A sheet-metal gas box of about 25 kg, 370 mm wide, 220 mm deep and 712 mm tall, stands on a cabinet's 16 mm steel deck, flush with the deck's right and rear edges, and needs a base between the two. Along both edges, removable panels hook over the deck with lips that reach 15 mm inward and 3 mm up, and they must slide off outward with the box in place. Measured from the right and the rear edge, the box is held by M6 x 12 screws through its 5 mm floor at 55 and 315 mm by 55 and 145 mm, and cables and hoses pass through 40 mm holes at 145 and 235 mm by 110 mm; it is indoors and dry, and 10 are needed a year.

What decides this part is the panel lips: a box set straight on the deck would trap them. An 8 mm plate lifts the box 5 mm clear of the lips, and its edges stay 20 mm in from the deck's, so the 15 mm lips slide out freely.

It is laser cut from S235, welded to the deck and coated with the frame. The outline is 330 x 190 mm, so the box overhangs it by 10 to 20 mm and hides it.

The four holes are tapped M6 through the plate. A 12 mm screw through 5 mm of floor goes 7 mm in, so it holds by seven turns and stops 1 mm short of the deck.

One 180 x 110 mm window takes both the cable and the hose opening, with at least 20 mm to spare round them.

The part in OpenSCAD (millimetres):

```openscad
// Gas plinth. Origin below the middle of the box's front edge, with the plate's top on z = 0;
// the deck's right edge lies at x = 185, its rear edge at y = 220.

$fn = 96;

GAS_PLINTH_T = 8;
GAS_BOX_SCREWS = [[-130, 75], [130, 75], [-130, 165], [130, 165]];
GAS_PLINTH = [-165, 165, 10, 200];
GAS_PLINTH_WINDOW = [-90, 90, 60, 170];
eps = 0.01;


module bore(d, start, end, at = [[0, 0]]) {
    for (p = at)
        translate([p[0], p[1], start - eps])
            cylinder(d = d, h = end - start + 2 * eps);
}


// area is [x0, x1, y0, y1], with corners of radius r
module block(area, z0, z1, r) {
    translate([area[0], area[2], z0])
        linear_extrude(z1 - z0)
            offset(r)
                translate([r, r])
                    square([area[1] - area[0] - 2 * r, area[3] - area[2] - 2 * r]);
}


difference() {
    block(GAS_PLINTH, -GAS_PLINTH_T, 0, r = 5);
    block(GAS_PLINTH_WINDOW, -GAS_PLINTH_T - eps, eps, r = 10);
    bore(6, -GAS_PLINTH_T, 0, GAS_BOX_SCREWS);
}
```
